A drone's spray pump hangs on a plate under the rear rail of its tank cradle. Take the middle of that 18 mm rail as datum, x to the side and y rearward. Two M4 bolts pass up through the rail at x ±64. Two more rails run forward at x ±98 from y −13, their undersides level with the first. The 0.45 kg pump has four M4 feet at x 28 and 78, y −24 and 38. A flow meter takes M3 screws at x −83 and −49, y −20. Both are screwed on from below. A rest for a spare cap takes two screws at x 44 and 56, y −72; a hand may load it with 20 N. The tank's floor is 18 mm above the rails' undersides. Spray wets the plate. We need 300 a year.

The loads are small and the place is wet, so 3 mm phenolic laminate will do: light, free of corrosion and cut out on a router without a tool.

The main field is 212 × 80 mm. It reaches x ±106, so its front corners lie against the two forward rails and can't rise. The rear rail's own bolts hold it, so it needs no others.

Only the cap's rest lies further forward. A tongue 24 mm wide reaches out to it, so the whole plate needn't be that deep. A hand's 20 N acts 38 mm from the tongue's root: 20 × 38 / 36 = 21 MPa, against about 100 for the laminate. Radii of 6 mm ease the corners at the root.

Pump and meter are screwed on from below, and the tank leaves little room to hold a nut above. Their holes, 5.4 and 4.2 mm, therefore take press-in nuts, pressed in from above. They must be the kind with a knurled shank, as made for circuit boards: clinch nuts need a metal that flows, and would turn in laminate. The meter's M3 nuts of this kind fit their 4.2 mm holes. The pump's M4 nuts need 6.4 mm, so its four holes are too small as drawn: PUMP_NUT_HOLE must go from 5.4 to 6.4.

The model, in FreeCAD:

```python
"""Pump plate. Its underside is at z = 0, and the middle of the rear rail lies above y = 128."""

import FreeCAD as App
import Part
from FreeCAD import Vector

M3_CLEAR, M4_CLEAR = 3.4, 4.5
PLATE_T = 3
PRESS_NUT_HOLE = 4.2
LEG_Y = 128
LEG_D = 18
RAIL_Z = 228
LONG_RAIL_X = 98
STAY_X = 64
REST_AT = (50, 56)
REST_SCREW_X = 6
PUMP_PLATE_Z = RAIL_Z - LEG_D / 2 - PLATE_T
PUMP_Y = 135
PUMP_FEET = [(x, PUMP_Y + y) for x in (28, 78) for y in (-31, 31)]
PUMP_NUT_HOLE = 5.4
METER_AT, METER_SCREW_X = (-66, 108, PUMP_PLATE_Z - 13), 17


def holes(points, diameter):
    return [Part.makeCylinder(diameter / 2, PLATE_T + 2, Vector(x, y, -1)) for x, y in points]


STAYS = [(-STAY_X, LEG_Y), (STAY_X, LEG_Y)]
METER_SCREWS = [(METER_AT[0] + x, METER_AT[1]) for x in (-METER_SCREW_X, METER_SCREW_X)]
REST_SCREWS = [(REST_AT[0] + x, REST_AT[1]) for x in (-REST_SCREW_X, REST_SCREW_X)]

side_x = LONG_RAIL_X + 8
front_y, back_y = 94, 174
rest_x, rest_y = REST_AT
outline = Part.makePolygon([
    Vector(rest_x + 12, rest_y, 0),
    Vector(rest_x + 12, front_y, 0),
    Vector(side_x, front_y, 0),
    Vector(side_x, back_y, 0),
    Vector(-side_x, back_y, 0),
    Vector(-side_x, front_y, 0),
    Vector(rest_x - 12, front_y, 0),
    Vector(rest_x - 12, rest_y, 0),
])
# carries the cap's rest
tongue_end = Part.Arc(
    Vector(rest_x - 12, rest_y, 0),
    Vector(rest_x, rest_y - 12, 0),
    Vector(rest_x + 12, rest_y, 0),
).toShape()
plan = Part.Face(Part.Wire(outline.Edges + [tongue_end]))
plate = plan.extrude(Vector(0, 0, PLATE_T))

# the upright edges at the plate's corners and where the tongue meets its front
corners = [
    e for e in plate.Edges
    if abs(e.CenterOfMass.z - PLATE_T / 2) < 0.01 and e.CenterOfMass.y > front_y - 1
]
plate = plate.makeFillet(6, corners)

plate = plate.cut(
    holes(REST_SCREWS, M3_CLEAR)
    + holes(STAYS, M4_CLEAR)
    + holes(PUMP_FEET, PUMP_NUT_HOLE)
    + holes(METER_SCREWS, PRESS_NUT_HOLE)
)

result = plate
Part.show(result)
```
